Liquid on a burette's plinth must not run down the gap round the cylinder seat, because the drive is below. Close that gap with a part that is fitted by hand from above, after the case is shut.

Heights are from the top of the deck's rim, which is 48 mm across inside and 51.6 mm outside and stands 2 mm above the plinth floor. The seat is a plastic cylinder, 43 mm across, in the middle of the rim. From 5.5 mm up it has a 46 mm thread, which the part must pass.

A lock ring, 53 mm across, turns above; its foot is at 2.5 mm. A weep hole in the seat has its lower edge at 2.2 mm, and what comes out must run outward on to the plinth. The plinth's wall is 54.6 mm across.

The liquids are methanol with iodine and sulphur dioxide, in drops, and ethanol from wiping. Yearly need: 1,000.

The gap is 2.5 mm wide and both its edges are fixed, so a flat rubber ring is enough. It is cut from 1.5 mm EPDM sheet, which stands methanol and ethanol and needs no mould.

The bore is 42 mm. On the 43 mm seat it stays stretched by 2.4%, and that grip is the seal. Going over the 46 mm thread it stretches by about 10%, easy by hand.

Cut 53 mm across, the ring grows to about 53.8 mm when it is stretched on the seat. It covers the rim and hangs about 1.1 mm past its outer edge, so drops fall on the plinth floor and not back into the opening. It still clears the plinth's wall, by about 0.4 mm at the front and sides; at the rear the plinth runs on toward the valve.

Lying on the rim, its top is at 1.5 mm. That is 0.7 mm below the weep hole and 1 mm below the lock ring. The weep can run out between them, and the turning ring doesn't drag the rubber.

CAD program (OpenSCAD, mm):

```openscad
// Seat apron.

$fn = 96;

eps = 0.01;

// outside diameter, bore, thickness
apron = [53, 42, 1.5];

module flat_ring(outside, bore, thick) {
    difference() {
        cylinder(d = outside, h = thick);
        translate([0, 0, -eps])
            cylinder(d = bore, h = thick + 2 * eps);
    }
}

flat_ring(apron[0], apron[1], apron[2]);
```
